Needed: 160 axles a year for the magnetic wheels of a crawler that works in spray and rust. Measured from the inner end, each runs in two 6004 bearings (20 mm bore) at 0 to 12 and 89 to 101 mm, is driven by a gear whose hub lies at 12 to 30 through a 6 × 6 × 16 key, and drives a wheel hub at 47 to 89 through a 6 × 6 × 28 round-ended key centred at 68; a 25 mm lip seal runs at 32 to 39, and the outer bearing, wheel and its shoulder must be held together from the outer end. The wheel, 100 mm across, pulls 900 N radially, skids with 540 N sideways at its tread, and can take 40 N m.

Rust and a rubbing seal lip settle the material: 420 is stainless and can be hardened. Only the seal's land is induction-hardened. It and the bearing seats are then ground.

One collar, 25 mm across from 30 to 47 mm, does three jobs: seal land, stop for the gear and shoulder for the wheel. It tapers at the wheel's end, so the seal slides on without a cut lip. Elsewhere the axle is 20.01 mm, a light press in the bearings.

On the steel, the magnet's pull is met at the tread and doesn't bend the axle. Tearing the wheel off takes 900 N and bends it with 17 N m at the wheel. A skid bends it with 19, but needs the grip that tearing off takes away, so the two don't add. At the wheel's keyseat, with the 9 mm bore that runs 70 mm in from the inner end, 19 N m makes about 32 MPa. Peak torque loads the side of the gear's keyseat to about 80 MPa.

The axle ends 0.2 mm short of the outer bearing's face. A washer under an M6 end screw therefore clamps the bearing ring and not the axle.

CAD program (build123d, mm):

```python
"""Axle. Its inner end lies at z = 0. Sizes that end in _Y, and the keyseats' places, are measured from the crawler's middle plane, 129 mm further in."""

from collections import namedtuple
from build123d import *

WHEEL_Y = 197
HUB_L = 42
GEAR_Y = 143
AXLE_D = 20
SEAL_LAND_D = 25
AXLE_Y = 129
AXLE_SEAT_D = AXLE_D + 0.01
AXLE_KEYS = ((150, 22), (WHEEL_Y, 28))  # place and length of the DIN 6885 keyseats
GEAR_HUB_L = 16
PLATE_Y = 230
G_QUARTER = 13.16  # ISO 228 G1/4
PITCHES = {2.5: 0.45, 3: 0.5, 4: 0.7, 5: 0.8, 6: 1, 8: 1.25, 10: 1.5, 12: 1.75, G_QUARTER: 1.337, 14: 1, 16: 1.5, 20: 1.5, 23: 1}
KEYSEATS = {2: 1.2, 4: 2.5, 6: 3.5}  # DIN 6885: a key's width, and the depth of its seat
LEADS = {"ream": 0.3, "bore": 0.6}  # lead-in chamfers
Z = Vector(0, 0, 1)
Holes = namedtuple("Holes", "kind d depth at up through", defaults=(Z, False))


def pilot(h):
    """Diameter and depth that are drilled before a tap or reamer."""
    if h.kind == "tap":
        return round(h.d - PITCHES[h.d] + 0.001, 1), h.depth + (0 if h.through else 3 * PITCHES[h.d])
    if h.kind == "ream":
        return round(h.d - (0.2 if h.d < 13 else 0.5), 1), h.depth + (0 if h.through else 1)
    return h.d, h.depth


def sink(holes):
    """Cuts the holes in the part that is being built."""
    for h in holes:
        r, lead, (core, deep) = h.d / 2, LEADS.get(h.kind, 0), pilot(h)
        wall = [(r + lead, 0), (r, -lead)] if lead else [(r, 0)]
        wall += [] if h.kind == "sink" else [(r, -h.depth)]
        wall += [(core / 2, -h.depth), (core / 2, -deep)] if deep > h.depth else []
        point = 0.3 * core if h.kind in ("drill", "tap") and not h.through else 0
        tool = Solid.revolve(Face(Wire.make_polygon([(a, 0, b) for a, b in [(0, 0), *wall, (0, -deep - point)]])), 360, Axis.Z)
        with Locations(*[Plane(p, z_dir=h.up).location for p in h.at]):
            add(tool, mode=Mode.SUBTRACT)


def outline(*corners):
    """A sketch through corners (x, y) or (x, y, fillet radius)."""
    points = [c[:2] for c in corners]
    if sum(a[0] * b[1] - a[1] * b[0] for a, b in zip(points, points[1:] + points[:1])) < 0:
        points.reverse()
    with BuildSketch() as sketch:
        Polygon(*points, align=None)
        for x, y, r in (c for c in corners if len(c) == 3):
            fillet(sketch.vertices().sort_by_distance((x, y, 0))[0], r)
    return sketch.sketch


def chamfered(corners):
    """The points of a section with corners (radius, z) or (radius, z, chamfer)."""
    points = []
    for k, c in enumerate(corners):
        here = Vector(c[:2])
        ends = (corners[k - 1], corners[(k + 1) % len(corners)])
        points += [tuple(here + (Vector(e[:2]) - here).normalized() * c[2])[:2] for e in ends] if len(c) == 3 else [c]
    return points


def half_section(*corners):
    """A sketch to revolve about z."""
    return Plane.XZ * outline(*chamfered(corners))


def keyseat(floor, z, length, width):
    """The sketch of a shaft's keyseat that opens toward +x."""
    with BuildSketch(Plane.YZ.offset(floor)) as sketch:
        with Locations((0, z)):
            SlotOverall(length, width, rotation=90)
    return sketch.sketch


AXLE_L, COLLAR_FROM, COLLAR_TO = PLATE_Y - 0.2 - AXLE_Y, GEAR_Y + GEAR_HUB_L - AXLE_Y, WHEEL_Y - HUB_L / 2 - AXLE_Y
AXLE_HOLES = [Holes("tap", 6, 13, [(0, 0, AXLE_L)]), Holes("drill", 9, 70, [(0, 0, 0)], -Z)]


def axle_section(stock=0):
    r, land = AXLE_SEAT_D / 2 + stock, SEAL_LAND_D / 2 + stock
    return [(0, 0), (r, 0, 0.8), (r, COLLAR_FROM), (land, COLLAR_FROM), (land, COLLAR_TO - 2), (land - 0.7, COLLAR_TO), (r, COLLAR_TO), (r, AXLE_L, 0.8), (0, AXLE_L)]


with BuildPart() as axle:
    revolve(half_section(*axle_section()), Axis.Z)
    for y, length in AXLE_KEYS:
        extrude(keyseat(AXLE_D / 2 - KEYSEATS[6], y - AXLE_Y, length, 6), 10, mode=Mode.SUBTRACT)
    sink(AXLE_HOLES)

result = axle.part
```
